- What it does: closes the top of a quadcopter's body and carries the strapped-on battery.
- Datum: body centre, x to the nose, y to the left.
- Eight standoffs with M3 threads, 4.5 mm across: (93, ±15.25), (±32, ±15.25), (-112, ±14.5).
- Two camera side plates, 2 mm thick, centred on y = ±10.5, each with a tab from x = 82 to 86 that locates in this plate.
- The camera lens sits on the centre line and reaches x = 89. It looks forward and up.
- Battery leads come up at x = -74 through a rubber grommet for a 16 mm hole in a 2 mm panel.
- Propeller discs turn at this height and come no nearer than y = ±35.
- Load: 96 N from a pack about 150 mm long, at full thrust.
- Low mass and low cost. 1,000 a year, used outdoors.

The grommet is made for a 2 mm panel, so I start from 2 mm sheet and check that it carries the pack. Phenolic laminate is light and cheap, and a router cuts the whole outline and all holes in one clamping.

The plate is 43 mm wide, well inside the propeller discs. Two 20 mm wide windows, 50 and 41 mm long, save mass. Beside the longer one, two strips of 11.5 mm remain. Between the middle standoffs they carry 41 N over 64 mm: 41 × 64 / 8 / 15.3 = 21 MPa, which is low for this laminate.

At the nose, two ears reach the front standoffs. Between them the edge stops at x = 87.5, so less of the plate stands in the camera's upward view. Two more ears project behind the rear standoffs.

The camera tabs' slots have 0.15 mm play. Their ends are widened, because a round cutter can't leave the square corners that the tabs need.

CAD program (CadQuery, mm):

```python
"""Top plate."""

import cadquery as cq

M3_CLEAR = 3.3
TOP_T = 2
STACK = 30.5  # between the front standoffs, and between the middle ones, across the body
POST_Y, NOSE_X, MID_X, TAIL_X, TAIL_Y = STACK / 2, 93, 32, -112, 14.5
TOP_W = 43
WINDOW_W, WINDOW_R = 20, 3
MID_WINDOW, FRONT_WINDOW = (-24, 26), (38, 79)
GUARD_X = -74
GUARD_HOLE = 16
CAMERA_W = 19
CHEEK_T = 2
CHEEK_FRONT = 86.5
CHEEK_Y = (CAMERA_W + CHEEK_T) / 2
HIGH_TAB = (82, CHEEK_FRONT - 0.5)
TAB_PLAY = 0.15
RELIEF = 1.8

MID_POSTS = [(sx * MID_X, sy * POST_Y) for sx in (-1, 1) for sy in (-1, 1)]
END_POSTS = [(x, side * y) for x, y in ((NOSE_X, POST_Y), (TAIL_X, TAIL_Y)) for side in (-1, 1)]


def rounded(corners):
    """A plate, TOP_T thick, on a polygon of (x, y, corner radius)."""
    body = cq.Workplane("XY").polyline([c[:2] for c in corners]).close().extrude(TOP_T)
    for x, y, radius in corners:
        if radius:
            body = body.edges(cq.selectors.NearestToPointSelector((x, y, TOP_T / 2))).fillet(radius)
    return body


def both_sides(half):
    return half + [(x, -y, r) for x, y, r in half[::-1] if y]


def window(span, width, radius):
    return rounded(both_sides([(span[0], width / 2, radius), (span[1], width / 2, radius)]))


def tab_slot(tab, y):
    """Takes a camera plate's tab; the widened ends give the cutter room."""
    x0, x1, half, r = tab[0] - TAB_PLAY, tab[1] + TAB_PLAY, CHEEK_T / 2 + TAB_PLAY, RELIEF / 2 - 0.1
    side = [(x0, half + 1, r), (x0 + RELIEF, half + 1, r), (x0 + RELIEF, half, 0), (x1 - RELIEF, half, 0), (x1 - RELIEF, half + 1, r), (x1, half + 1, r)]
    return rounded(both_sides(side)).translate((0, y, 0))


edge = TOP_W / 2
outline = [(-116, 4, 3), (-127, 8, 3), (-126, 14.5, 3), (-108, edge, 6), (85, edge, 3), (89, 19.5, 3), (NOSE_X + 4.2, 19.5, 4), (NOSE_X + 4.2, 11, 3.8), (87.5, 9.5, 2.5)]
plate = rounded(both_sides(outline))
for span in (MID_WINDOW, FRONT_WINDOW):
    plate = plate.cut(window(span, WINDOW_W, WINDOW_R))
for side in (-1, 1):
    plate = plate.cut(tab_slot(HIGH_TAB, side * CHEEK_Y))

result = (
    plate.faces(">Z").workplane(origin=(0, 0, 0))
    .pushPoints([(GUARD_X, 0)]).hole(GUARD_HOLE)
    .pushPoints(MID_POSTS + END_POSTS).hole(M3_CLEAR)
)
```
